A brake cover has a round inspection port through which a fitter checks the brake's gap with a feeler gauge. Close it, to IP40, with something he can pull out and push back by hand, without tools, many times.

Take the outside of the wall as datum. The port is 11 mm in diameter and the wall 2.2 mm thick and practically flat. Inside, the steel rim of the brake starts 3.8 mm below the datum and must not be touched. Outside, nothing may stand more than 2 mm proud. The motor vibrates and runs warm in a workshop with oil mist. 20,000 a year.

A plug that snaps in by its own stretch needs no tool and no second piece. NBR stands oil mist, and the shape is pressed round a core pin.

The neck is 11.5 mm across in the 11 mm port, so it seals by 0.25 mm of squeeze all round. Behind the wall a bead of 12.4 mm holds it against vibration. From there the end tapers to 10.8 mm, smaller than the port, so that it finds the hole. The plug ends 3.4 mm below the outside, which leaves 0.4 mm to the brake's rim.

A 7.5 mm hollow from the inner end up to the flange lets the bead fold inwards when the cap is pushed or pulled. The flange is 14 mm across and 1 mm thick, with a rounded edge: enough to cover the port and get a fingernail under, and half of the height allowed.

CAD program (build123d, mm):

```python
"""Side cap. A rubber plug in the port through which the brake's gap is gauged."""

from build123d import *

COVER_WALL = 2.2
PORT_D = 11
CAP_D = 14
CAP_T = 1
CAP_HOLLOW = 7.5
SQUEEZE = 0.25  # a side, where rubber seats or grips


def turned(*points):
    """A solid of revolution from its (r, z) corners."""
    with BuildPart() as solid:
        with BuildSketch(Plane.XZ):
            Polygon(*points, align=None)
        revolve(axis=Axis.Z)
    return solid.part


neck, bead, end = PORT_D / 2 + SQUEEZE, PORT_D / 2 + 0.7, -COVER_WALL - 1.2
with BuildPart() as cap:
    add(turned((0, 0), (CAP_HOLLOW / 2, 0), (CAP_HOLLOW / 2, end), (PORT_D / 2 - 0.1, end), (bead, -COVER_WALL - 0.4), (bead, -COVER_WALL - 0.2),
               (neck, -COVER_WALL), (neck, 0), (CAP_D / 2, 0), (CAP_D / 2, CAP_T), (0, CAP_T)))
    fillet(cap.edges().group_by(Axis.Z)[-1], 0.5)

result = cap.part
```
